The blades of a hedge shear must stay pressed together at their pivot as they wear. One springy piece between nut and upper blade has to do this.

- It sits on the blade's flat outer face, around an M6 bolt. The room there is 26 mm across, and up to 2 mm high.
- An M6 nut, 10 mm across flats, bears on top. The user sets it a quarter turn past first contact, which is 0.25 mm.
- At that setting it should press with 300 to 600 N; more would make the blades bind. After 0.15 mm of wear, 75 N must remain.
- Blade, bolt and nut turn together, so nothing rubs on it.
- Rain, sap and oil reach it, and it is in plain view.
- 8,000 a year.

A flat washer has no travel, so the first tenth of a millimetre of wear would free the blades. I dish it instead: 0.8 mm strip, 1.7 mm high when free, which leaves 0.9 mm of travel to flat. The quarter turn uses 0.25 mm of that.

I estimate 470 N at this setting, and well over 75 N after 0.15 mm of wear; both are to be tested. The 21.5 mm rim stands on the blade, and a flat crown 8 mm across, with a 6.4 mm hole, takes the nut.

The steel is C45, pierced, blanked and formed while soft, then hardened and tempered to spring back. Brass plating gives it its colour, and keeps rain off only while it is whole: where the nut scrapes it through, the steel rusts, so the washer needs oil as the blades do. Plating also leaves hydrogen in hardened steel, which can crack it under load; the washers must therefore be baked overnight at about 200 °C, starting within four hours of plating. Twenty shallow flutes run in from the rim; they are pressed in with the dish, at one thickness throughout.

The part in OpenSCAD (millimetres):

```openscad
// Fluted washer.

$fn = 96;

WASHER_D = 21.5;
WASHER_HOLE = 6.4;
WASHER_T = 0.8;
WASHER_H = 1.7;
WASHER_CROWN_D = 8;
FLUTES = 20;
FLUTE_L = 2.5;
FLUTE_R = 0.9;
FLUTE_H = 0.5;

eps = 0.05;

crown = WASHER_CROWN_D / 2;
rim = WASHER_D / 2;
high = WASHER_H - WASHER_T;
slope = atan2(high, rim - crown);
run = rim - crown + 1.5;

// The line of the washer's underside (skin = 0) or top side (skin = WASHER_T), run out past the rim.
function washer_line(skin) =
    let (
        knee = crown + skin * tan(slope / 2),
        fillet = WASHER_T + skin,
        steps = 2
    )
    concat(
        [[WASHER_HOLE / 2, high + skin]],
        [for (i = [0 : steps])
            let (a = slope * i / steps)
            [knee - fillet * tan(slope / 2) + fillet * sin(a),
             high + skin - fillet + fillet * cos(a)]],
        [[knee + run, high + skin - run * tan(slope)]]
    );

module dish() {
    under = washer_line(0);
    top = washer_line(WASHER_T);
    rotate_extrude()
        polygon(concat(under, [for (i = [len(top) - 1 : -1 : 0]) top[i]]));
}

// The round-nosed ridge that stands out of the skirt, sunk into it by eps.
module flute(skin) {
    r = FLUTE_R + skin;
    base = FLUTE_R - FLUTE_H + skin - eps;
    spread = acos(base / r);
    steps = 4;
    hull() {
        rotate_extrude($fn = 24)
            polygon(concat(
                [[0, base]],
                [for (i = [steps : -1 : 0])
                    let (a = spread * i / steps)
                    [r * sin(a), r * cos(a)]]
            ));
        translate([FLUTE_L + 1, 0, 0])
            rotate([90, 0, 90])
                linear_extrude(eps)
                    polygon([for (i = [steps : -1 : -steps])
                        let (a = spread * i / steps)
                        [r * sin(a), r * cos(a)]]);
    }
}

module flutes(skin) {
    for (i = [0 : FLUTES - 1])
        rotate([0, 0, i * 360 / FLUTES])
            translate([rim, 0, 0])
                rotate([0, slope, 0])
                    translate([-FLUTE_L, 0, FLUTE_H - FLUTE_R])
                        flute(skin);
}

intersection() {
    difference() {
        union() {
            dish();
            flutes(WASHER_T);
        }
        flutes(0);
    }
    translate([0, 0, -1])
        cylinder(d = WASHER_D, h = WASHER_H + 2);
}
```
